The robot's head turns endlessly on this spindle; 20 a year.

Zero is the face on which the head's 3 mm sheet frame sits, down negative. The frame has a 30.3 mm centre hole and can take four M4 screws on a 26 mm radius.
- Two 6808 bearings (40 × 52 × 7) in a fixed housing: -16 to -9, and -37 to -30. The housing's top is at -9.
- A gear wheel is fastened to the lower end, at -40, and closes up to the lower bearing.
- A fixed slip ring, 22 mm across, stands inside up to -14, and its leads go on upward.
- An O-ring of 64 mm bore seals the spindle to the head's shell at -3.7.

A push on the head puts 100 N sideways at +77. The gear passes 2 N m. Damp, dusty air.

The push is levered on bearings only 21 mm apart between centres: 100 × (77 + 33.5) / 21 = 526 N on the upper one. That is light for a 40 mm bearing; the large bore is there for the slip ring. The spindle's 25 mm bore leaves 1.5 mm round it.

I turn it from 6061. Both bearing seats are one 40.01 mm cylinder, cut in one chucking, so they are in line. A 44 mm shoulder, 2 mm high, rests on the upper inner ring and holds the flange clear of the housing.

The flange is 64 mm across, to suit the O-ring, and 7 thick, which gives the four M4 threads enough length. A 30 mm pilot, 2.5 high, centres the frame and stays below its upper face, so whatever is screwed on top lies flat.

At the lower end the wall runs from 12.5 to 20 mm radius. Four M3 threads for the gear sit at 16.25, in its middle.

The part in build123d (millimetres):

```python
"""Pan spindle. The brief's zero lies at z = 650 here; up is the same."""

import math
from functools import cache
from build123d import *

def sin(degrees):
    return math.sin(math.radians(degrees))


def cos(degrees):
    return math.cos(math.radians(degrees))


def ring(radius, count, start=0, centre=(0, 0)):
    """Points evenly spaced on a circle."""
    return [(centre[0] + radius * cos(start + 360 * k / count), centre[1] + radius * sin(start + 360 * k / count)) for k in range(count)]


X, Y, Z = Vector(1, 0, 0), Vector(0, 1, 0), Vector(0, 0, 1)
DOWN = (Align.CENTER, Align.CENTER, Align.MAX)
SHEET = 3
PITCH = {3: 0.5, 4: 0.7, 5: 0.8, 6: 1, 8: 1.25}
B6808 = (40, 52, 7)
JOURNAL = 0.01  # by which a shaft is larger than its bearing's bore
NECK_TOP = 638
PAN_TOP = NECK_TOP + 3
PAN_HUB_D = 64
SPINDLE_Z, SPINDLE_BORE, SPINDLE_SHOULDER, SPINDLE_FLANGE, SPINDLE_PILOT = 610, 25, 44, 7, 30
PAN_GEAR_SCREWS = ring(16.25, 4, 45)
YOKE_Z = 650
YOKE_SCREWS = ring(26, 4, 45)


def half_section(*points):
    """Half the section of a turned piece, through (radius, z) or (radius, z, chamfer)."""
    v, out = [Vector(p[:2]) for p in points], []
    for before, p, after, point in zip(v[-1:] + v, v, v[1:] + v[:1], points):
        out += [p + (q - p).normalized() * point[2] for q in (before, after)] if len(point) > 2 else [p]
    return Plane.XZ * Face(Wire.make_polygon(out))


def on(origin, way=Z, across=None):
    """A place whose z points along way."""
    way = Vector(way)
    return Plane(Vector(origin), across or (Y if abs(way.X) > 0.99 else X - way * way.X), way).location


def hole(d, depth):
    """A hole from each current location, against its z."""
    Cylinder(d / 2, depth, align=DOWN, mode=Mode.SUBTRACT)


def tapped(d, depth):
    """A blind thread, with its core drilled three pitches deeper."""
    hole(d, depth)
    hole(round(d - PITCH[d], 1), depth + 3 * PITCH[d])


def drilled(d, points, plane=Plane.XY, depth=None):
    """Through holes at points of a plane; depth limits them to each side of it."""
    with Locations(*(plane.location * Pos(*p) for p in points)):
        Hole(d / 2, depth)


@cache
def make_pan_spindle():
    bore, seat, flange = SPINDLE_BORE / 2, (B6808[0] + JOURNAL) / 2, YOKE_Z - SPINDLE_FLANGE
    with BuildPart() as p:
        revolve(half_section((bore, SPINDLE_Z), (seat, SPINDLE_Z, 0.5), (seat, PAN_TOP), (SPINDLE_SHOULDER / 2, PAN_TOP), (SPINDLE_SHOULDER / 2, flange), (PAN_HUB_D / 2, flange, 0.5), (PAN_HUB_D / 2, YOKE_Z, 0.5),
                             (SPINDLE_PILOT / 2, YOKE_Z), (SPINDLE_PILOT / 2, YOKE_Z + SHEET - 0.5, 0.5), (bore, YOKE_Z + SHEET - 0.5)), Axis.Z)
        drilled(4, YOKE_SCREWS, Plane.XY.offset(YOKE_Z), SPINDLE_FLANGE)
        with Locations(*(on((x, y, SPINDLE_Z), -Z) for x, y in PAN_GEAR_SCREWS)):
            tapped(3, 9)
    return p.part


result = make_pan_spindle()
```
